Bottles enter a packing machine through an opening in its hollow right side wall. This part closes the top and rear of that passage, so that hands and broken glass stay out of the chain space inside the wall. One per machine, 40 a year.

Datum: the passage's upper rear corner, on the outer face of the inner wall's steel plate.

- The passage runs 358 mm forward and 1,100 mm down from the datum, to the top of a frame beam. This part must leave it clear, but for a corner radius of up to 5 mm.
- The outer cover lies 172 mm out from the wall plate.
- A drive chain runs up behind the passage, at the nearest 9 mm behind the datum. This part must not touch it.
- At the front, the part must cover the top edge of a 2 mm upright sheet.
- Three M18 photocells of 30 g look straight down on the lanes, 106, 178 and 250 mm forward and 132 mm out. Each has a lock nut on both sides.
- No other load. Damp air.

Nothing heavier than three photocells hangs here, so 2 mm mild steel sheet will do. It joins the steel wall by welding and is painted with it.

Top and rear are one strip, 172 mm wide, with a single bend. Two strips would need another weld along the corner. The metal lies above and behind the passage lines, so the sheet takes only its 4 mm inside bend radius from the opening. Behind the rear leg, 7 mm remain to the drive chain.

The roof leg is 360 mm long and reaches over the edge of the upright sheet in front. The rear leg runs down 1,100 mm to the beam.

The photocell holes are 18.5 mm, a clearance fit for M18 bodies clamped between two nuts. They are cut by laser in the flat blank. The nearest one is about 97 mm from the corner, so folding doesn't distort it.

The model, in build123d:

```python
"""Table liner. The brief's datum lies at (1358, 1490, 0); x points to the rear, y up and z out from the wall plate."""

import math
from build123d import *

X, Y, Z = Vector(1, 0, 0), Vector(0, 1, 0), Vector(0, 0, 1)
WIDTH = 2260
TUBE = 180
INNER = WIDTH / 2 - TUBE
SILL_Z = 390
WALL_T = 8
LINER_T = 2
WALL_OUT = INNER + WALL_T
INFEED = (1000, 1358, 1490)  # the bottles' way through the right wall: front, rear, top
LINER_R = 4
TABLE_LINER = [(INFEED[0] - LINER_T, INFEED[2]), (INFEED[1], INFEED[2]), (INFEED[1], SILL_Z)]
CHAIN_PITCH = 25.4
WHEEL = (840, 2116)
WHEEL_TEETH = 84


def pitch_radius(teeth, pitch=CHAIN_PITCH):
    return pitch / 2 / math.sin(math.pi / teeth)


SWING_R = pitch_radius(WHEEL_TEETH)
PICK_Y = WHEEL[0] + SWING_R
BOTTLE_D = 67
LANE_T, LANE_PLAY = 4, 1
ROW_PITCH = BOTTLE_D + LANE_PLAY + LANE_T
LANE_EYES = [(1090, PICK_Y + j * ROW_PITCH) for j in (-1, 0, 1)]
CUT = Mode.SUBTRACT


def at(x=0, y=0, z=0, up=Z, right=None):
    """A place with its z axis along up."""
    return Plane((x, y, z), x_dir=right if right is not None else Y if abs(up.X) > 0.9 else X, z_dir=up).location


def outline(points):
    """A sketch through corners (x, y) or (x, y, radius)."""
    corners = [p[:2] for p in points]
    if sum(a[0] * b[1] - a[1] * b[0] for a, b in zip(corners, corners[1:] + corners[:1])) < 0:
        corners.reverse()
    with BuildSketch(mode=Mode.PRIVATE) as sketch:
        Polygon(*corners, align=None)
        for x, y, radius in (p for p in points if len(p) == 3):
            fillet(sketch.vertices().sort_by_distance((x, y, 0))[0], radius)
    return sketch.sketch


def folded(path, thickness, radius):
    """The section of a bent sheet; the metal lies to the left of the path."""
    points = [Vector(*p) for p in path]
    normals = [Z.cross(b - a).normalized() for a, b in zip(points, points[1:])]
    under, over = [], []
    for p, a, b in zip(points, normals[:1] + normals, normals + normals[-1:]):
        q, turn = p + (a + b) * (thickness / (1 + a.dot(b))), a.cross(b).Z
        radii = ((), ()) if abs(turn) < 1e-9 else ((radius + thickness,), (radius,))[::1 if turn > 0 else -1]
        under.append((p.X, p.Y, *radii[0]))
        over.append((q.X, q.Y, *radii[1]))
    return outline(under + over[::-1])


def holes(d, places=((0, 0),), length=6000):
    """Holes along the z of each place, to both sides."""
    with Locations(*places):
        Cylinder(d / 2, length, mode=CUT)


def liner(path, edge=WIDTH / 2):
    with BuildPart() as part:
        extrude(folded(path, LINER_T, LINER_R).moved(at(z=WIDTH / 2 - edge)), edge - WALL_OUT)
    return part.part


with BuildPart() as part:
    add(liner(TABLE_LINER))
    holes(18.5, [at(y, INFEED[2], x - WALL_OUT, Y) for x, y in LANE_EYES])

result = part.part
```
